Between the copper and the iron of a stepper motor's stator, one piece at the rear end must insulate eight poles and half the length of their slots; a second piece does the rest from the front of the 66 mm stack. From the stack's rear face and the shaft axis: poles 8 mm wide at 45°, slots from 27.8 to 38.3 mm out with 2.75 mm mouths, and on each pole a needle-wound coil of 0.9 mm wire, 0.98 over its enamel, 6.5 mm high over the end. A ring-shaped circuit board, 1.6 thick, must be held 10.5 mm off the stack by its eight 2 mm holes at 38.4 mm radius, midway between poles, and must find each coil's two wire ends at (30, 6.3) and (35.7, -10.8) from a pole's centre line. The winding reaches 130 °C, and 50,000 sets are built a year.

Heat, thin walls and fine detail point to a flame-retardant, glass-filled PA6, injection-moulded and drawn along the shaft axis.

Eight skirts line the slots. Each is 32.7 mm long and tapers from 1.75 mm at the root to 1.2 at the tip, which lets it fill and release, and leaves 0.6 mm between the two pieces for the stack's tolerance. The skirts touch the poles within 0.05 mm to centre the piece, and have 0.35 mm at the yoke to swell into. Rounded saddles, 1.5 mm thick, turn the wire over each pole. Cheeks and a rim, 8.5 mm high, keep the coil between them, and the cheeks' corners are cut for the needle.

Two forks a pole hold the wire ends in line with the board's holes. Ribs in the rim's corners carry the board at 10.5 mm, 4 mm clear of the coils. Pins of 1.8 mm pass through it and are melted into 3.2 mm heads, so no screws are needed.

CAD program (FreeCAD, mm):

```python
"""Rear insulator, drawn with its pins already staked over the board; the mould makes them plain, as in board_pin()."""

import math

import FreeCAD as App
import Part
from FreeCAD import Vector

STACK_L = 66
DRAFT_OUT = 0.6
LEAD_IN = 0.4
POLES = 8
POLE_ANGLE = 360 / POLES
YOKE = 38.3
POLE_W = 8
SHOE_BACK = 27.8
SKIRT_T, SKIRT_PLAY, SKIRT_DRAFT, SKIRT_R, SKIRT_MOUTH = 1.75, 0.05, 0.5, 0.4, 3.2
SKIRT_GAP = 0.6  # between the tips of two skirts, for the stack's tolerance; the wire passes 1.8 off the iron there, in varnish
SWELL = 0.3  # the poles' flanks centre an insulator, and it has this much more room at the yoke for damp and heat
SKIRT_L, LINING = (STACK_L - SKIRT_GAP) / 2, SKIRT_PLAY + SKIRT_T
RIM_AT = YOKE - SWELL - LINING
SADDLE_T, SADDLE_R = 1.5, 1.4
RIM_T, RIM_H, CHEEK_CORNER = SKIRT_T, 8.5, 2
PIN_AT, PIN_D, PIN_H, PIN_RIB, STAKED_D = 38.4, 1.8, 4.4, 2.8, 3.2
FORK_W, FORK_SLOT, FORK_LIP, FINISH_OUT = 3, 0.94, 0.25, 0.5
WIRE, WIRE_PLAY, FIRST_ROW, ROW_PITCH, LAYER_PITCH = 0.9, 0.06, 30, 1.03, 1
LAYERS = [(0, 5), (5, 2), (2, 5), (5, 2), (2, 5)]
BOARD_T, BOARD_SEAT = 1.6, 10.5  # the connection board stands 2 above the rim and 4 above the coils


def tan(angle):
    return math.tan(math.radians(angle))


def turned(point, angle):
    c, s = math.cos(math.radians(angle)), math.sin(math.radians(angle))
    return point[0] * c - point[1] * s, point[0] * s + point[1] * c


def about_z(shape, angle):
    return shape.rotated(Vector(0, 0, 0), Vector(0, 0, 1), angle)


def rounded(corners, z=0):
    """A wire at height z through corners (x, y, radius)."""
    points = [Vector(x, y, z) for x, y, _ in corners]
    bends = []
    for i, (_, _, r) in enumerate(corners):
        p = points[i]
        back = (points[i - 1] - p).normalize()
        ahead = (points[(i + 1) % len(points)] - p).normalize()
        if r:
            half = back.getAngle(ahead) / 2
            reach = r / math.tan(half)
            middle = p + (back + ahead).normalize() * (r / math.sin(half) - r)
            bends.append((p + back * reach, middle, p + ahead * reach))
        else:
            bends.append((p, None, p))
    edges = []
    for i, (start, middle, end) in enumerate(bends):
        edges.append(Part.LineSegment(bends[i - 1][2], start).toShape())
        if middle is not None:
            edges.append(Part.Arc(start, middle, end).toShape())
    return Part.Wire(edges)


def octagon(apothem, radius, z=0):
    return rounded([(*turned((apothem, apothem * tan(POLE_ANGLE / 2)), k * POLE_ANGLE), radius) for k in range(POLES)], z)


def tapered_box(x, y, length, width, height, lean):
    """A box standing on z = 0 around (x, y), with its four walls leaning in by lean at the top."""
    a, b = length / 2, width / 2
    wedge = Part.makeWedge(-a, 0, -b, -b + lean, -a + lean, a, height, b, b - lean, a - lean)
    return wedge.rotated(Vector(0, 0, 0), Vector(1, 0, 0), 90).translated(Vector(x, y, 0))


def across_slot(points):
    """Points on one side of a winding slot, followed by their mirror images on the other."""
    return points + [(*turned((p[0], -p[1]), POLE_ANGLE), *p[2:]) for p in points[-2::-1]]


def on_shoe(gap, y):
    """The point at y on a line that far off the back of a pole's shoe, which lies square to the slot."""
    x, rise = turned((SHOE_BACK + gap, 0), POLE_ANGLE / 2)
    return x + (rise - y) * tan(POLE_ANGLE / 2), y


def slot_wall(gap, mouth, yoke=YOKE):
    """From a mouth of that width along shoe, pole and yoke to the slot's middle, that far off the iron."""
    side, back = POLE_W / 2 + gap, yoke - gap
    return [turned((SHOE_BACK + gap, -mouth / 2), POLE_ANGLE / 2), on_shoe(gap, side), (back, side), (back, back * tan(POLE_ANGLE / 2))]


def skirt_section(lean, z):
    """The section of a skirt: it follows the slot's wall, and is open at the mouth for the winding needle."""
    sides = []
    for gap, radius in ((SKIRT_PLAY + lean, SKIRT_T - lean), (LINING - lean, SKIRT_R + lean)):
        lip, *corners = slot_wall(gap, SKIRT_MOUTH + 2 * lean, YOKE - SWELL)
        sides.append(across_slot([(*lip, 0), *[(*corner, radius) for corner in corners]]))
    return rounded(sides[0] + sides[1][::-1], z)


def cheek_section(lean, z):
    """The section of a cheek: across the pole, and along both shoes over the skirts' lips."""
    inner, outer = LINING - lean, SKIRT_PLAY + lean
    inner_corner, outer_corner = [on_shoe(gap, POLE_W / 2 + LINING - (LINING - gap) * tan(POLE_ANGLE / 4)) for gap in (inner, outer)]
    inner_lip, outer_lip = [slot_wall(gap, SKIRT_MOUTH + 2 * lean)[0] for gap in (inner, outer)]
    half = [inner_corner, inner_lip, outer_lip, outer_corner]
    return rounded([(x, -y, 0) for x, y in half[::-1]] + [(x, y, 0) for x, y in half], z)


def make_cheek():
    """Cheek that keeps the coil off the rotor; its corners are cut for the needle"""
    cheek = Part.makeLoft([cheek_section(0, 0), cheek_section(RIM_H * tan(DRAFT_OUT), RIM_H)], True, True)
    tips = sorted([e for e in cheek.Edges if e.BoundBox.ZMin > RIM_H - 0.01], key=lambda e: e.CenterOfMass.y)
    return cheek.makeChamfer(CHEEK_CORNER, [tips[0], tips[-1]])


def make_saddle():
    start = on_shoe(LINING, POLE_W / 2 + LINING)[0] - SKIRT_T / 2
    width = POLE_W + 2 * LINING
    saddle = Part.makeBox(RIM_AT + RIM_T / 2 - start, width, SADDLE_T, Vector(start, -width / 2, 0))
    top = [e for e in saddle.Edges if e.BoundBox.ZMin > SADDLE_T - 0.01 and e.BoundBox.YLength < 0.01]
    return saddle.makeFillet(SADDLE_R, top)


def make_rim():
    lean = RIM_H * tan(DRAFT_OUT)
    outside = Part.makeLoft([octagon(RIM_AT + RIM_T, SKIRT_T), octagon(RIM_AT + RIM_T - lean, SKIRT_T - lean, RIM_H)], True, True)
    inside = Part.makeLoft([octagon(RIM_AT, SKIRT_R), octagon(RIM_AT + lean, SKIRT_R + lean, RIM_H)], True, True)
    return outside.cut(inside)


def wire_forks():
    """A fork on the cheek and one on the rim: the winder presses a coil's start and finish into them, and they aim both at the board."""
    (start, finish), lean = coil_ends(), RIM_H * tan(DRAFT_OUT)
    forks = []
    for (x, y), wall in ((start, on_shoe(SKIRT_T / 3, start[1])[0]), (finish, RIM_AT + RIM_T / 2)):
        tip = x + math.copysign(FORK_LIP, x - wall)
        fork = tapered_box((wall + tip) / 2, y, abs(tip - wall), FORK_W, RIM_H, lean)
        # The slot widens towards the top
        slot = tapered_box(tip, y, 2 * FORK_LIP + FORK_SLOT, FORK_SLOT, RIM_H, -lean)
        forks.append(fork.cut(slot))
    return forks


def board_pin():
    """As moulded, it stands 2 above the wires' tips, and so finds the connection board before they do."""
    pin = Part.makeCone(PIN_D / 2, PIN_D / 2 - PIN_H * tan(DRAFT_OUT), PIN_H)
    return pin.makeChamfer(LEAD_IN, [e for e in pin.Edges if e.BoundBox.ZMin > PIN_H - 0.01])


def staked_pin():
    """The same pin, with what stood above the board melted into a head."""
    shank = Part.makeCone(PIN_D / 2, PIN_D / 2 - BOARD_T * tan(DRAFT_OUT), BOARD_T)
    melted = board_pin().Volume - shank.Volume
    head = Part.makeCylinder(STAKED_D / 2, melted / (math.pi * STAKED_D ** 2 / 4), Vector(0, 0, BOARD_T))
    return shank.fuse(head)


def coil_ends():
    """Where a coil's start and finish pass the connection board."""
    side = POLE_W / 2 + LINING + WIRE_PLAY + WIRE / 2
    start = FIRST_ROW + LAYERS[0][0] * ROW_PITCH, side
    # The wire moves on half a row at each end; the last leg stands off the coil, to reach its fork
    finish = FIRST_ROW + (LAYERS[-1][1] + 0.5) * ROW_PITCH, -(side + (len(LAYERS) - 1) * LAYER_PITCH + FINISH_OUT)
    return start, finish


# A rim along the yoke, a saddle and a cheek on each pole, and a skirt in each slot
pole = make_cheek().fuse(make_saddle())
for fork in wire_forks():
    pole = pole.fuse(fork)
skirt = Part.makeLoft([skirt_section(0, 0), skirt_section(SKIRT_L * tan(SKIRT_DRAFT), -SKIRT_L)], True, True)

# Ribs in the rim's corners carry the board
rib_l = PIN_RIB + RIM_T / 4
rib = tapered_box(PIN_AT - PIN_RIB / 2 + rib_l / 2, 0, rib_l, PIN_RIB, BOARD_SEAT, BOARD_SEAT * tan(DRAFT_OUT))
post = rib.fuse(staked_pin().translated(Vector(PIN_AT, 0, BOARD_SEAT)))

parts = []
for k in range(POLES):
    parts.append(about_z(pole, k * POLE_ANGLE))
    parts.append(about_z(skirt, k * POLE_ANGLE))
    parts.append(about_z(post, (k + 0.5) * POLE_ANGLE))

result = make_rim().multiFuse(parts).removeSplitter()
Part.show(result)
```
